- Job: finish the front edge of an 18 mm plywood upright in a painted cabinet, and hold a door's two hinges.
- The plywood's edge lies 18 mm behind the case's front. The strip must end flush with that front and with both faces of the upright.
- Datum for heights: the deck that the strip stands on. A top board lies over it at 758 mm.
- On the right, hinge screws of 3.5 mm arrive 6 mm behind the case's front, at heights of 107.5, 141.5, 469.5 and 503.5 mm. Each reaches 12 mm into the strip.
- On the left, drawer fronts pass 2 mm away, so no screw may come through.
- The door weighs 25 N, with its centre 150 mm from the hinge pins. The hinges are 362 mm apart.
- 20 a year, for heated bedrooms.

Plywood's edge shows its layers through paint, so this strip is solid maple, planed to 18 × 18 mm and sawn to 758 mm. The grain runs along the length, where the wood hardly moves, and the hinge screws go in across it, where they hold best.

The door's weight pulls the upper hinge with 25 N × 150 / 362 = 10 N, shared by two screws. Splitting is the greater risk, because the screws sit only 6 mm from the front face. Each therefore gets a 2.5 mm pilot, drilled from the right-hand face.

The pilots are 13 mm deep: 1 mm more than the screw needs, with 5 mm of wood left on the drawers' side. No other feature is needed, so the strip is drilled after sawing and then painted with the case.

CAD program (FreeCAD, mm):

```python
"""Partition lipping."""

import FreeCAD as App
import Part
from FreeCAD import Vector

T = 18  # case panels, tops and shelves
STEP_H = 129
FOOT_H = 80
WIDE_H = 233  # opening of the bottom drawer
DEEP_PITCH = 203  # of the three deep drawers
GAP = 2  # round the fronts and the door
Z_BOTTOM = FOOT_H + T
Z_DECK = Z_BOTTOM + WIDE_H + T
DOOR_BAY_H = 3 * DEEP_PITCH + GAP
Z_LOW = Z_DECK + DOOR_BAY_H + T
Z_MID = Z_LOW + STEP_H
LIP = 18  # depth of the solid lippings on the plywood edges
DADO = 6
PARTITION = (Z_DECK - DADO, Z_MID)  # foot, head
BEAD_T, PROUD = 5, 4  # bead round the opening; it and the door stand proud of the case
HINGE_ZS = (-181, 181)  # from the middle of the door
HINGE_Y = -PROUD - 3  # the pin, clear of the door's face so that it can be drawn out
DOOR_RECESS = 1
PILOT = {3: 2.1, 3.5: 2.5, 4: 2.8, 5: 3.5}
HINGE_SCREW = 3.5
HINGE_PILOT = 15.5
HINGE_K = 5.5
HINGE_HOLES = [(13, -17), (13, 17)]  # from the pin, along the pin
BEAD_RECESS = HINGE_K - GAP - DOOR_RECESS
LIPPING_PILOT = HINGE_PILOT - BEAD_T + BEAD_RECESS


def lipping_length():
    foot, head = PARTITION
    return head - foot - DADO


def hinge_holes(y, z):
    """Screws of both hinges, for a pin at y and the door's middle at z."""
    return [(y + out, z + hinge + along) for hinge in HINGE_ZS for out, along in HINGE_HOLES]


pilots = [
    Part.makeCylinder(PILOT[HINGE_SCREW] / 2, LIPPING_PILOT, Vector(T, y, z), Vector(-1, 0, 0))
    for y, z in hinge_holes(HINGE_Y, DOOR_BAY_H / 2)
]

strip = Part.makeBox(T, LIP, lipping_length()).cut(pilots)

result = strip
Part.show(result)
```
